- Holds the bearing of a turning wafer stage under a vacuum chamber's lid. The stage weighs about 4 kg.
- Datum: the lid's underside, z = 0, on the stage's axis; z up.
- Lid: a 148.2 mm port on the axis; on a 166 mm circle, four M6 threads, 11 mm deep, at 45° and every 90°, and holes for 4 mm pins at 0° and 180°.
- Bearing: 100 × 125 × 13 mm, from z = −15 to −2. A flat-wire ring for a 125 mm bore, 2.5 mm thick, holds it from above. A second ring, on the stage's neck, lies on the bearing's inner ring and carries the stage.
- The stage has a 99.8 mm neck and a 111 mm collar from z = −18 to −15.2. Its gear, 255 mm across, turns with its top at z = −23.
- The gear meets a pinion in the lid, so the axis must return to its place after removal.
- The bearing is changed from above, through the port; the stage must not drop meanwhile.
- Vacuum, up to 300 °C. Five a year.

The stage must hang square to the lid, in a fixed place, and give up its bearing through the port. I turn the mount from 304L. The bearing's seat and the face that meets the lid are cut in one chucking, so they are square. Two reamed 4 mm pin holes set the gears' distance; four M6 screws only clamp.

The flange is 184 mm across and 18 mm thick. A 146 mm boss rises 3 mm into the port. Without it the ring's groove, which ends 0.6 mm above the lid's underside, would break out.

The gear runs 5 mm under the flange, and M6 heads are 6 mm high, so they sink into 6.5 mm counterbores.

Below the 125.02 mm seat, a ledge with a 105 mm bore lies 1 mm under the stage's 111 mm collar. When the bearing is freed, the stage sinks onto it instead of falling. Two 12.7 mm notches beside the seat let hooks reach under the bearing and draw it up.

The part in OpenSCAD (millimetres):

```openscad
// Stage mount. The bearing is changed through the top port: with both snap rings off,
// the stage sinks onto the ledge, and hooks in the two notches lift the bearing out.
// z = 0 is the flange's underside, 18 mm below the lid's underside; z is up.
// LID_Z (the lid's underside) and STAGE_BEARING_Z (the bearing's lower face) are heights in the machine.

$fn = 360;
eps = 0.01;

CLEAR_D = 6.7;  // clearance hole for a screw M6
HEAD_SEAT_D = 11;  // counterbore for a cap screw M6
HEAD_SEAT_H = 6.5;
LID_Z = 1299;
STAGE_BEARING = [100, 125, 13];  // bore, outside, width
STAGE_BEARING_Z = 1284;
MOUNT_D = 184;
MOUNT_T = 18;
MOUNT_CIRCLE = 166;
MOUNT_BOSS_D = 146;
MOUNT_BOSS_H = 3;
LEDGE_D = 105;
LEDGE_T = 2;
PULLER_D = 12.7;
PULLER_CIRCLE = 128;
DOWEL_D = 4;
SNAP_RING = [128.2, 120.2, 2.5];  // SB 125: groove, inside, thickness
RING_PLAY = 0.1;

function polar(r, angle) = [r * cos(angle), r * sin(angle)];

function bolt_circle(d, count, start = 0) =
    [for (k = [0 : count - 1]) polar(d / 2, start + 360 * k / count)];

module bore(d, z0, z1, at = [[0, 0]]) {
    for (p = at)
        translate([p[0], p[1], z0])
            cylinder(d = d, h = z1 - z0);
}

// Revolves [diameter, z] corners about z.
module lathe(profile) {
    rotate_extrude()
        polygon([for (p = profile) [p[0] / 2, p[1]]]);
}

MOUNT_SCREWS = bolt_circle(MOUNT_CIRCLE, 4, 45);
MOUNT_DOWELS = bolt_circle(MOUNT_CIRCLE, 2);
PULLER_NOTCHES = bolt_circle(PULLER_CIRCLE, 2, 90);

od = STAGE_BEARING[1];
width = STAGE_BEARING[2];
ring = SNAP_RING[0];
thick = SNAP_RING[2];
seat = STAGE_BEARING_Z - LID_Z + MOUNT_T;
foot = -MOUNT_BOSS_H;
top = MOUNT_T + MOUNT_BOSS_H;

module mount() {
    difference() {
        lathe([
            [LEDGE_D, foot], [MOUNT_BOSS_D, foot], [MOUNT_BOSS_D, 0],
            [MOUNT_D - 2, 0], [MOUNT_D, 1],
            [MOUNT_D, MOUNT_T - 0.5], [MOUNT_D - 1, MOUNT_T],
            [MOUNT_BOSS_D, MOUNT_T], [MOUNT_BOSS_D, top],
            [od + 1, top], [od + 0.02, top - 1], [od + 0.02, seat],
            [od - 6, seat], [od - 6, foot + LEDGE_T], [LEDGE_D, foot + LEDGE_T]
        ]);
        bore(ring, seat + width, seat + width + thick + RING_PLAY);
        bore(PULLER_D, foot - eps, top + eps, PULLER_NOTCHES);
        bore(CLEAR_D, -eps, MOUNT_T + eps, MOUNT_SCREWS);
        bore(HEAD_SEAT_D, -eps, HEAD_SEAT_H, MOUNT_SCREWS);
        bore(DOWEL_D, -eps, MOUNT_T + eps, MOUNT_DOWELS);  // H7, for pins m6
    }
}

mount();
```
